A diaphragm actuator needs the lower half of its air chamber. Heights are from the top of the yoke that it stands on.

- Yoke: flat ring 92 mm across, with six M6 holes on a 74 mm circle. The screws go in from inside the air chamber, with copper sealing washers, 10 mm across, under their heads. Its legs are 116 mm apart outside.
- Stem: 15.9 mm across, passes through the middle. An O-ring round it, lying between 22 and 28.3 mm across, seals against the underside.
- Diaphragm: clamped at 30 mm height by eight M8 bolts on a 196 mm circle, between rims 213 mm across. The upper half is 170 mm inside.
- For service, a washer 50 mm across, at 14.4 mm height when the valve is shut, comes down to rest on this part. It may sink 12 mm at most.
- Air enters through a 1/4 NPT half coupling, 19 mm outside, welded on. Its hose must clear the yoke's legs.
- Air up to 2.41 bar; damp plant rooms.
- 3,000 a year.

A shallow round dish at 3,000 a year is press work. I draw it from 3 mm S355 in its cold-forming grade, pierce the holes afterwards so that they stay round and in place, weld on the coupling and paint it.

The floor is flat over the yoke and 3 mm thick, so the service washer lands on it after 11.4 mm, within its 12 mm. The wall is 176 mm outside, which matches the upper half's 170 mm bore. A 22 mm corner radius draws easily. The rim's upper face is at 30 mm, and its inner edge has a 6 mm radius that won't cut the diaphragm.

The centre hole is 18 mm: clear of the stem by 1 mm a side, and small enough to leave a flat face for the O-ring. The six 6.6 mm screw holes lie outside that O-ring, so the copper washers must seal them.

The coupling's 19.3 mm hole lies in the corner radius, 78 mm from the axis, beyond the leg. It leans 33° from vertical, so the hose leaves downward and outward.

The model, in CadQuery:

```python
"""Lower case."""

import cadquery as cq

CASE_SCREWS = 6
CASE_SCREW_R = 37
CASE_HOLE = 6.6
ROD_HOLE = 18
CASE_T, RIM_D, DISH_D, DISH_CORNER, RIM_FILLET, LOWER_DEPTH = 3, 213, 176, 22, 3, 27
RIM_BOLTS = 8
RIM_BOLT_R = 98
RIM_HOLE = 9
RIM_PHASE = 15
AIR_BOSS_D = 19
AIR_AROUND, AIR_LEAN = 177, 33


def dish(depth, corner, rim=RIM_D):
    """A drawn case before piercing; origin under its floor."""
    r, t = DISH_D / 2, CASE_T
    return (
        cq.Workplane("XZ")
        .moveTo(0, 0)
        .lineTo(r - corner, 0)
        .tangentArcPoint((r, corner), relative=False)
        .lineTo(r, depth - RIM_FILLET)
        .tangentArcPoint((r + RIM_FILLET, depth), relative=False)
        .lineTo(rim / 2, depth)
        .lineTo(rim / 2, depth + t)
        .lineTo(r + RIM_FILLET, depth + t)
        .tangentArcPoint((r - t, depth - RIM_FILLET), relative=False)
        .lineTo(r - t, corner)
        .tangentArcPoint((r - corner, t), relative=False)
        .lineTo(0, t)
        .close()
        .revolve(360, (0, 0, 0), (0, 1, 0))
    )


air_port = (
    cq.Workplane("XY")
    .cylinder(20, AIR_BOSS_D / 2 + 0.15)
    .translate((0, 0, DISH_CORNER))
    .rotate((0, 0, 0), (0, 1, 0), 180 - AIR_LEAN)
    .translate((DISH_D / 2 - DISH_CORNER, 0, DISH_CORNER))
    .rotate((0, 0, 0), (0, 0, 1), AIR_AROUND)
)

result = (
    dish(LOWER_DEPTH, DISH_CORNER)
    .cut(air_port)
    .copyWorkplane(cq.Workplane("XY", origin=(0, 0, LOWER_DEPTH + CASE_T)))
    .polarArray(RIM_BOLT_R, RIM_PHASE, 360, RIM_BOLTS)
    .hole(RIM_HOLE)
    .pushPoints([(0, 0)])
    .hole(ROD_HOLE)
    .polarArray(CASE_SCREW_R, 0, 360, CASE_SCREWS)
    .hole(CASE_HOLE)
)
```
